The sliding stage of a hand-set telescopic mast, 200 a year, carrying a 4 kg scanner head. Measure down from its upper end, on which the head's flange rests.

The head has a spigot 32.47 × 26, with four M3 threads 13 down, at 45°, 135°, 225° and 315°. Your part slides in a plastic bush of bore 38.1 and drops 241 mm from its raised position. A fixed dog point, 3.5 across, stands 262 down when the mast is raised, at 0°, with its tip 17.7 from the axis. It must stop twisting and end the upward stroke; a buffer ends the way down.

A plastic guide goes into the lower end and adds 20 mm below it. Its spigot, 31.75 × 26, has two 4.2 mm peg holes 13 above that end, at 90° and 270°. When lowered, that guide must stay above a cable window whose edge is 356 down. Coiled cords 26.5 across run inside. A knocked scanner twists the mast with up to 6 N m.

Stock tube does most of the work: drawn 6061, 38 × 3, sawn to 332 mm. With the guide that makes 352, so it ends 4 mm above the window when lowered. The 32 mm bore clears the cords.

As drawn, the bore is too rough a fit for the head, so the top 28 mm is bored to 32.5. Four countersinks there take M3 screws, sunk below the surface. Two M4 threads, 13 above the lower end, are for pegging the guide.

A closed keyway, 3.7 wide and 1.5 deep, runs from 17 to 264 down. Its lower end meets the dog at full height; its upper end stays 2 mm clear of the dog when lowered, so the buffer stops first. A knock puts 6 / 0.0184 = 330 N on the line, 1.2 mm long, where the round dog meets the groove's side. Elastic contact would reach about 1,700 MPa there, and 6061-T6 starts to yield at about 500, so a full knock dents the groove's side, by roughly 0.01 mm. How far repeated knocks widen the groove is to be tested. The wall behind the groove is 1.5 mm, and 1.25 where the bore is opened.

Black anodising protects the sliding surface.

The part in build123d (millimetres):

```python
"""Inner tube. z = 0 at its lower end and z points up; the upper end, from which the brief measures down, is at z = 332."""

import math
from functools import cache
from build123d import *

CLEAR = {2.5: 2.9, 3: 3.4, 4: 4.5, 5: 5.5, 6: 6.6}
SUNK = 2.24  # countersunk head over thread diameter, ISO 10642
LEAD_IN = 0.5
STOP_SCREW_Z = 668
INNER_D = 38
INNER_WALL = 3
INNER_TOP = 997
STROKE = 241
DOG_D = 3.5
KEYWAY_DEPTH = 1.5
KEY_Z = 735
SPIGOT_H = 26
SPIGOT_SCREW = 13
SPIGOT_SUNK = 0.5
POST_SEAT_D = 32.5
INNER_Z = STOP_SCREW_Z - 3
X, Y, Z = Vector(1, 0, 0), Vector(0, 1, 0), Vector(0, 0, 1)
HIGH = (Align.CENTER, Align.CENTER, Align.MAX)
ADD = Mode.ADD
CUT = Mode.SUBTRACT


def facing(point, way, x=None):
    """A place at a point whose z points that way."""
    return Plane(Vector(point), x_dir=x or (Y if abs(Vector(way).X) > 0.9 else X if abs(Vector(way).X) < 0.1 else Z), z_dir=way).location


def polar(r, angle):
    return r * math.cos(math.radians(angle)), r * math.sin(math.radians(angle))


def outline(points):
    """A sketch from corners (u, v) or (u, v, radius)."""
    with BuildSketch() as sketch:
        Polygon(*[p[:2] for p in points], align=None)
        for p in points:
            if len(p) > 2 and p[2]:
                fillet(sketch.vertices().sort_by_distance((p[0], p[1], 0))[0], p[2])
    return sketch.sketch


def prism(shape, start, end, plane=Plane.XY, mode=ADD):
    """Extrudes corners or a sketch between two levels of a plane."""
    sketch = outline(shape) if isinstance(shape, list) else shape
    extrude(plane.offset(start) * sketch, amount=end - start, dir=plane.z_dir, mode=mode)


def turn(profile, mode=ADD):
    """Revolves corners (r, z) about z."""
    revolve(Plane.XZ * outline(profile), axis=Axis.Z, mode=mode)


def drill(d, depth, places):
    with Locations(*places):
        Cylinder(d / 2, depth, align=HIGH, mode=CUT)


def countersink(d, head, depth, places):
    drill(d, depth, places)
    with Locations(*places):
        Cone(d / 2, head / 2, (head - d) / 2, align=HIGH, mode=CUT)


def keyseat(key, shaft_d, z):
    """A round-ended keyway in the +x side of a shaft."""
    width, length, depth = key
    with BuildSketch() as slot:
        with Locations((0, z)):
            SlotOverall(length, width, rotation=90)
    prism(slot.sketch, shaft_d / 2 - depth, shaft_d, Plane.YZ, CUT)


def radial(r, angle, z):
    return facing((*polar(r, angle), z), (*polar(1, angle), 0), Z)


KEYWAY_W = DOG_D + 0.2
INNER_L = INNER_TOP - INNER_Z
SPIGOT_ANGLES, GUIDE_ANGLES = (45, 135, 225, 315), (90, 270)
KEYWAY_Z = (KEY_Z - DOG_D / 2 - INNER_Z, KEY_Z + STROKE + 4 - INNER_Z)
POST_SEAT = [(POST_SEAT_D / 2 + LEAD_IN, INNER_L), (POST_SEAT_D / 2, INNER_L - LEAD_IN), (POST_SEAT_D / 2, INNER_L - SPIGOT_H - 2), (INNER_D / 2 - INNER_WALL, INNER_L - SPIGOT_H - 3)]


@cache
def make_inner_tube():
    with BuildPart() as part:
        turn([(INNER_D / 2 - INNER_WALL, 0), (INNER_D / 2, 0), (INNER_D / 2, INNER_L)] + POST_SEAT)
        keyseat((KEYWAY_W, KEYWAY_Z[1] - KEYWAY_Z[0], KEYWAY_DEPTH), INNER_D, sum(KEYWAY_Z) / 2)
        countersink(CLEAR[3], SUNK * 3 + 2 * SPIGOT_SUNK, INNER_D / 2, [radial(INNER_D / 2, angle, INNER_L - SPIGOT_SCREW) for angle in SPIGOT_ANGLES])
        drill(4, INNER_D / 2, [radial(INNER_D / 2, angle, SPIGOT_SCREW) for angle in GUIDE_ANGLES])
    return part.part


result = make_inner_tube()
```
